We need the barrel that joins the two ends of a servo motor, holds its stator and carries off the heat. Take the front joint face as z = 0 and the shaft as the axis; the rear joint face is at z = 120.

The stator core is 140.2 mm in diameter and fills z = 24 to 66. It reacts 20 N m and must still be gripped at 100 C. Wiring behind it reaches 133 mm across. Each end part has a 141.95 mm spigot, 8 mm long, with an O-ring, and 9 mm holes for M8 screws at (-40, 70.5) and its three quarter turns. A 5 mm dowel stands 4 mm out of each joint face, at (30, 70.5) in front and (71.5, -28) behind.

Gearbox screws at (±61.5, ±61.5) have their heads and 16 mm washers just behind the plane of the front face and need a clear way from behind. The space is 170 mm square. 6,000 a year.

The section hardly changes along the length, so this is a sawn 6063-T6 extrusion, bored and tapped at the ends. It needs no draft and conducts heat well.

Outside, it is 156 mm round on the diagonals, which clears the washers by 1 mm. Four flat lobes, 154 mm across, give the M8 threads metal; about 2.5 mm remains outside each. The threads are 20 mm deep.

The core goes in from the front, through a 142 mm bore, into a 140 mm seat that ends in a shoulder at z = 66. The 0.2 mm of interference loses about 0.12 mm at 100 C, so the grip stays. Behind the shoulder the extruded 137 mm bore is left as it is and clears the wiring. The rear end opens to 142 mm for its spigot, and both mouths are chamfered for the O-rings.

Extruded 6.8 mm ports in the free lobe corners take bolts that hold the housing down for drilling.

The model, in build123d:

```python
"""Stator housing."""

import math
from build123d import *

FLANGE_T = 18
BODY = 154  # across the flats
BODY_D = 156  # round part between the lobes
LOBE_W = 93
LOBE_R = 7
LOBE_ROOT_R = 5
DIE_MARK = (-LOBE_W / 2, 68, 1)  # a fine groove along one lobe: x, y, width
PORT_D = 6.8  # extruded through the lobes' free corners; the housing is bolted down by them for drilling
HOUSING_L = 120
TIE = (-40, 70.5)  # housing screw in the top lobe; the others follow as a pinwheel
TIE_THREAD_L = 20
DOWEL = (5, 10)  # diameter and length; one clocks each end part
FRONT_DOWEL, REAR_DOWEL = (30, 70.5), (71.5, -28)
DOWEL_OUT = 4
SPIGOT_D = 142
SPIGOT_L = 8
EXTRUDED_BORE = 137
LAMINATION_T = 0.35  # with its coat of bonding varnish
LAMINATIONS = 120
STACK_Z = 42
STATOR_D = 140
THREADS = {4: (0.7, 3.3, 4.5), 5: (0.8, 4.2, 5.5), 8: (1.25, 6.8, 9)}  # pitch, core drill, clearance hole
STACK_L = round(LAMINATIONS * LAMINATION_T, 2)
STACK_END = STACK_Z + STACK_L


def tan(angle):
    return math.tan(math.radians(angle))


def pinwheel(x, y):
    """A point and its three quarter turns."""
    return [(x, y), (-y, x), (-x, -y), (y, -x)]


TIES = pinwheel(*TIE)
FREE_LOBES = pinwheel(-TIE[0], TIE[1])


def half_section(*profiles):
    """The closed outline through lists of (diameter, z), to revolve about z."""
    with BuildSketch(Plane.XZ) as section:
        with BuildLine():
            Polyline(*[(d / 2, z) for profile in profiles for d, z in profile], close=True)
        make_face()
    return section.sketch


def blind_hole(d, depth, core, core_depth):
    """Cutter, from z = 0 down: a tapped or reamed hole, and the drilled one that runs on below it."""
    with BuildPart() as hole:
        revolve(half_section([(0, 0), (d, 0), (d, -depth), (core, -depth), (core, -core_depth), (0, -core_depth - core / 2 / tan(70))]), Axis.Z)
    return hole.part


def drill_depth(d, depth):
    return depth + 3 * THREADS[d][0]


def tapped_hole(d, depth):
    return blind_hole(d, depth, THREADS[d][1], drill_depth(d, depth))


def dowel_hole(depth):
    return blind_hole(DOWEL[0], depth, DOWEL[0] - 0.2, depth + 0.6)


def facing(x, y, z, way):
    """A place on a face that looks along +z (way = 1) or -z (way = -1)."""
    return Location((x, y, z), (0 if way > 0 else 180, 0, 0))


def body_outline(inset=0.0):
    """The section of the body: a round tube with four flat lobes."""
    across, lobe, radius = BODY - 2 * inset, LOBE_W - 2 * inset, BODY_D / 2 - inset
    with BuildSketch() as outline:
        Circle(radius)
        Rectangle(across, across, mode=Mode.INTERSECT)
        RectangleRounded(across, lobe, LOBE_R - inset)
        RectangleRounded(lobe, across, LOBE_R - inset)
        fillet([v for v in outline.vertices() if abs(math.hypot(v.X, v.Y) - radius) < 0.01], LOBE_ROOT_R + inset)
    return outline.sketch


STACK_SEAT = (STACK_Z - FLANGE_T - 2, STACK_END - FLANGE_T)
HOUSING_FRONT_BORE = [(SPIGOT_D + 1.2, 0), (SPIGOT_D, 1.5), (SPIGOT_D, STACK_SEAT[0] - 3), (STATOR_D, STACK_SEAT[0]), (STATOR_D, STACK_SEAT[1]), (EXTRUDED_BORE, STACK_SEAT[1])]
HOUSING_REAR_BORE = [(SPIGOT_D + 1.2, HOUSING_L), (SPIGOT_D, HOUSING_L - 1.5), (SPIGOT_D, HOUSING_L - SPIGOT_L - 1), (EXTRUDED_BORE, HOUSING_L - SPIGOT_L - 4)]


def housing_profile():
    """The extruded section, solid where the housing screws go."""
    with BuildSketch() as profile:
        add(body_outline())
        Circle(EXTRUDED_BORE / 2, mode=Mode.SUBTRACT)
        with Locations(*FREE_LOBES):
            Circle(PORT_D / 2, mode=Mode.SUBTRACT)
        with Locations(DIE_MARK[:2]):
            Circle(DIE_MARK[2] / 2, mode=Mode.SUBTRACT)
    return profile.sketch


with BuildPart() as housing:
    extrude(housing_profile(), HOUSING_L)
    for bore in (HOUSING_FRONT_BORE, HOUSING_REAR_BORE):
        revolve(half_section([(0, bore[0][1])], bore, [(0, bore[-1][1])]), Axis.Z, mode=Mode.SUBTRACT)
    for z, way, dowel in ((0, -1, FRONT_DOWEL), (HOUSING_L, 1, REAR_DOWEL)):
        with Locations(*[facing(*at, z, way) for at in TIES]):
            add(tapped_hole(8, TIE_THREAD_L), mode=Mode.SUBTRACT)
        with Locations(facing(*dowel, z, way)):
            add(dowel_hole(DOWEL[1] - DOWEL_OUT), mode=Mode.SUBTRACT)

result = housing.part
```
